In a pipetting machine, microplates to ANSI/SLAS (127.76 × 85.48 mm) must stand in a repeatable place on the deck. Design the holder. Places lie 164 mm apart along the plate's length and 289 mm across it. Tapped M4 holes lie 45 mm either side of the middle, under 1.9 mm of sheet. A gripper lowers a finger beside each long side of the plate; the fingers reach from 46 mm left to 23 mm right of the middle. It may set a plate down slightly off place. A tip box on the same footprint is pushed down with 200 N. The deck is wiped with disinfectant. Eight per machine means 1,200 a year.

Four corner guides locate the plate and leave its sides free. The pocket is 128.2 × 85.9 mm, so the plate has about 0.2 mm of play a side. The guides rise 5 mm, and their upper 2 mm slope at 45° to lead a misplaced plate in. The 100 mm gap between guides on the long sides clears the fingers by 4 mm at the nearest point.

It is milled from aluminium plate, 156 × 104 mm. Holes of 9 mm at the pocket corners clear the cutter's radius and the plate's corners. The pocket is masked from the powder coat, which would eat into the play.

A hollow underneath, 70 × 72 × 5 mm, saves 67 g. The 4 mm left above it sees only a few MPa under 200 N. Two countersunk M4 screws lie below the plate.

CAD program (build123d, mm):

```python
"""Nest. Pocket for an ANSI/SLAS microplate: four corner guides with 45 degree lead-ins, on a recessed base."""

from build123d import *

LEFT, RIGHT, FRONT, BACK, DOWN, UP = (Vector(v) for v in ((-1, 0, 0), (1, 0, 0), (0, -1, 0), (0, 1, 0), (0, 0, -1), (0, 0, 1)))
BOTH = (-1, 1)
CLEAR = {2: 2.4, 2.5: 2.9, 3: 3.4, 4: 4.5, 5: 5.5, 6: 6.6}
nest_pocket, nest_size, nest_floor, nest_guide, nest_screws = (128.2, 85.9), (156, 104), 9, 5, 45
nest_hollow = (70, 72, 5)


def square(a, b, da, db=None):
    return [(a + i * da / 2, b + j * (db or da) / 2) for i in BOTH for j in BOTH]


def around(middle, size):
    return (middle - size / 2, middle + size / 2)


def towards(at, way, x_dir=None):
    """A place at a point, with its z along a direction."""
    return Plane(origin=at, z_dir=way, x_dir=x_dir).location


def outline(*corners):
    """A sketch through corners (a, b) or (a, b, radius)."""
    with BuildSketch() as sketch:
        with BuildLine():
            Polyline([c[:2] for c in corners], close=True)
        make_face()
        for a, b, r in (c for c in corners if len(c) > 2):
            fillet(sketch.vertices().sort_by_distance((a, b, 0))[0], r)
    return sketch.sketch


def symmetric(*half):
    """The corners of an outline from those of its right half."""
    return [*half, *((-c[0], *c[1:]) for c in reversed(half))]


def rounded(a, b, r):
    return outline(*((p, q, r) for p, q in ((a[0], b[0]), (a[1], b[0]), (a[1], b[1]), (a[0], b[1]))))


def block(x, y, z, mode=Mode.ADD):
    x, y, z = sorted(x), sorted(y), sorted(z)
    with Locations((x[0], y[0], z[0])):
        Box(x[1] - x[0], y[1] - y[0], z[1] - z[0], align=Align.MIN, mode=mode)


def prism(sketch, axis, span, mode=Mode.ADD):
    """Extrudes a sketch in (y, z), (x, z) or (x, y) over a span of the third axis."""
    low, high = sorted(span)
    plane = {"x": Plane.YZ.offset(low), "y": Plane.XZ.offset(-high), "z": Plane.XY.offset(low)}[axis]
    add(extrude(plane * sketch, high - low, dir=plane.z_dir, mode=Mode.PRIVATE), mode=mode)


def rounds(points, way, d, length, mode=Mode.ADD):
    with Locations(*(towards(p, way) for p in points)):
        Cylinder(d / 2, length, align=(Align.CENTER, Align.CENTER, Align.MIN), mode=mode)


def holes(points, way, d, depth):
    rounds(points, way, d, depth, Mode.SUBTRACT)


def sinks(points, way, mouth, d):
    with Locations(*(towards(p, way) for p in points)):
        Cone(mouth / 2, d / 2, (mouth - d) / 2, align=(Align.CENTER, Align.CENTER, Align.MIN), mode=Mode.SUBTRACT)


(a, b), (p, q), top = (v / 2 for v in nest_size), (v / 2 for v in nest_pocket), nest_floor + nest_guide
with BuildPart() as part:
    prism(rounded((-a, a), (-b, b), 3), "z", (3, top))
    prism(rounded((8 - a, a - 8), (8 - b, b - 8), 6), "z", (0, 3))
    prism(rounded(around(0, nest_hollow[0]), around(0, nest_hollow[1]), 8), "z", (0, nest_hollow[2]), Mode.SUBTRACT)
    prism(outline(*symmetric((p, nest_floor), (p, top - 2), (p + 2, top))), "y", (-q, q), Mode.SUBTRACT)
    prism(outline(*symmetric((q, nest_floor), (q, top - 2), (q + 2, top))), "x", (-p, p), Mode.SUBTRACT)
    block((28 - a, a - 28), (-b, b), (nest_floor, top), Mode.SUBTRACT)
    block((-a, a), (24 - b, b - 24), (nest_floor, top), Mode.SUBTRACT)
    holes([(*c, top) for c in square(0, 0, *nest_pocket)], DOWN, 9, nest_guide)
    mouths = [(s * nest_screws, 0, nest_floor) for s in BOTH]
    holes(mouths, DOWN, CLEAR[4], nest_floor)
    sinks(mouths, DOWN, 2.24 * 4, CLEAR[4])

result = part.part
```
